Inside a sealed underwater vehicle, six motor controllers give off about 10 W in all. This piece carries them, leads their heat to the metal cable fittings in the acrylic hatch, and joins the electronics tray to that hatch.

Datum: the middle of the line where the hatch's inner face meets the tray's deck.
- Hatch: nine M10 fittings 77 mm up, 20 mm apart; two more 38 mm up, at 0 and 50 mm to starboard. Their stems stand 8 mm proud and take nuts 5 mm thick, 14 mm across flats. M4 threads 72 mm to each side, 18 and 49 mm up.
- Tray: M3 holes 19 mm forward, 28 and 70 mm to each side. A busbar has M3 screws 83 mm forward, 75 mm to each side.
- Controllers: 25 × 45 mm, 27 mm apart, centred 50 mm forward.
- Room: 164 mm wide near the deck; hull mouth 178 mm wide, its top 87 mm up.
- One a year.

Acrylic insulates, so the heat has to leave through the fittings. An L of 5052-H32 sheet does it in one piece: the controllers lie on the foot, and the port nuts clamp the upright.

Stems 8 mm proud with 5 mm nuts leave 3 mm. I use 2 mm, so each nut still has its full thread. From the controllers to the upper ports is about 127 mm, and 10 W over that path drops about 10 × 0.127 / (138 × 0.161 × 0.002) = 29 K. That is bearable, but to be tested.

The foot is 161 mm wide, for six controllers that span 160 mm, and 90 mm long, to reach under the busbar. The upright widens to 176 mm so that the outermost nuts bear on metal, and still passes the mouth. It is 86 mm high.

The four M4 screws carry the tray's pull, so the ports needn't. All holes are laser-cut before the single bend.

CAD program (build123d, mm):

```python
"""Heat spreader. Joins tray and hatch by screws of its own. It carries the speed controllers, and leads their heat through the port nuts and penetrators to the water."""

from build123d import *

CLEAR = {2.2: 2.4, 3: 3.4, 4: 4.5, 5: 5.5}
SHEET = 3
FRAME_H = 150
RAIL_H = 130
FRAME_Z0 = RAIL_H + SHEET
FRAME_Z1 = FRAME_Z0 + FRAME_H
MID_Z = FRAME_Z0 + FRAME_H / 2
GAP = 5
WALL = 10
HULL_H = FRAME_H - 2 * GAP
FLOOR_Z = MID_Z - HULL_H / 2 + WALL
SEAL_Y = 33
CARRIER_SCREWS = [(x, z) for x in (-72, 72) for z in (-20, 11)]
PORT_Z = FRAME_Z1 - 36
PORT_PITCH = 20
VENT_Z, POWER_X = MID_Z, 50
PORT_ROW = [(k * PORT_PITCH, PORT_Z - MID_Z) for k in range(-4, 5)]
PORTS = PORT_ROW + [(x, VENT_Z - MID_Z) for x in (0, POWER_X)]
DECK_Z = FLOOR_Z + 22
SPREADER_W, SPREADER_FOOT_W, SPREADER_L, SPREADER_H, SPREADER_FLARE = 176, 161, 90, PORT_Z + 9 - DECK_Z, (10, 35)
SPREADER_T, SPREADER_R, SPREADER_CORNER, SPREADER_PORT_D = 2, 2, 6, 10.5
SPREADER_SCREWS = [(x, 52) for x in (-70, -28, 28, 70)]
BUS_YS = (116, 132)
BUS_SCREW_X = 75
SIDES = (-1, 1)


def outline(*corners, plane=Plane.XY):
    """A polygon of (x, y) corners; (x, y, r) rounds one."""
    with BuildSketch(plane) as sketch:
        Polygon(*[c[:2] for c in corners], align=None)
        for x, y, r in (c for c in corners if len(c) == 3):
            fillet(sketch.vertices().sort_by_distance((x, y, 0))[0], r)
    return sketch.sketch


def shifted(at, points):
    return [(at[0] + x, at[1] + y) for x, y in points]


BUS_SCREWS = [[(s * BUS_SCREW_X, y) for s in SIDES] for y in BUS_YS]


def spreader_rim():
    """The corners of the upright's starboard edge: across, and up from the deck."""
    return [(SPREADER_FOOT_W / 2, SPREADER_FLARE[0]), (SPREADER_W / 2, SPREADER_FLARE[1]), (SPREADER_W / 2, SPREADER_H, SPREADER_CORNER)]


SPREADER_UPRIGHT_HOLES = [(d, [(x, MID_Z + z - DECK_Z) for x, z in points]) for d, points in ((SPREADER_PORT_D, PORTS), (CLEAR[4], CARRIER_SCREWS))]
SPREADER_FOOT_HOLES = shifted((0, -SEAL_Y), SPREADER_SCREWS + BUS_SCREWS[0])

rim = spreader_rim()
with BuildPart() as spreader:
    extrude(outline((0, rim[0][1]), (0, 0, SPREADER_R + SPREADER_T), (SPREADER_L, 0), (SPREADER_L, SPREADER_T), (SPREADER_T, SPREADER_T, SPREADER_R), (SPREADER_T, rim[0][1]), plane=Plane.YZ), amount=SPREADER_FOOT_W / 2, both=True)
    extrude(outline(*rim, *[(-x, *rest) for x, *rest in rim[::-1]], plane=Plane.XZ), amount=SPREADER_T, dir=(0, 1, 0))
    for d, points in SPREADER_UPRIGHT_HOLES:
        with Locations(Plane.XZ), Locations(*points):
            Hole(d / 2, SPREADER_T)
    with Locations(*SPREADER_FOOT_HOLES):
        Hole(CLEAR[3] / 2)

result = spreader.part
```
